A pool cleaning robot carries a bulky dry box high up. Two ballast pieces low in its dirt tray help it sink and land on its wheels. They are alike; this is the brief for one.

- Dry mass at least 0.23 kg, with its centre as low as possible.
- It rests on two bosses, Ø7.6, 120 mm apart, and is held by a 3.5 mm thread-forming screw in each.
- Free space above the bosses, centred on them: 230 mm long, 40 mm wide, 20 mm high.
- It lies in chlorinated water among wet leaves and sand for the robot's whole life, and owners rinse the tray by hand.
- 60,000 a year.

Ballast is judged by what it weighs under water. Steel keeps about seven eighths of its weight there, and stainless 316 stands chlorinated water, even where sand scours it.

A plain flat bar does the job. At 180 × 30 × 6 mm it weighs 0.26 kg, and about 2.2 N under water. Being flat, it keeps its centre only 3 mm above the bosses; a shorter, thicker block would sit higher.

The section is bar stock, so the work is one saw cut and two holes. These are Ø4.2 and 120 mm apart, which gives the 3.5 mm screws some play for the spacing of the moulded bosses. Tumbling takes off the sharp edges, since hands reach into the tray.

CAD program (CadQuery, mm):

```python
"""Sinking weight. It brings the centre of mass under the centre of buoyancy, so that the cleaner lands on its wheels"""

import cadquery as cq

LARGE_CLEAR = 4.2
WEIGHT_L = 180
WEIGHT_W = 30
WEIGHT_T = 6
WEIGHT_SCREW_X = 60

weight = (
    cq.Workplane("XY")
    .box(WEIGHT_L, WEIGHT_W, WEIGHT_T, centered=(True, True, False))
    .faces(">Z")
    .workplane()
    .pushPoints([(-WEIGHT_SCREW_X, 0), (WEIGHT_SCREW_X, 0)])
    .hole(LARGE_CLEAR)
)

result = weight
```
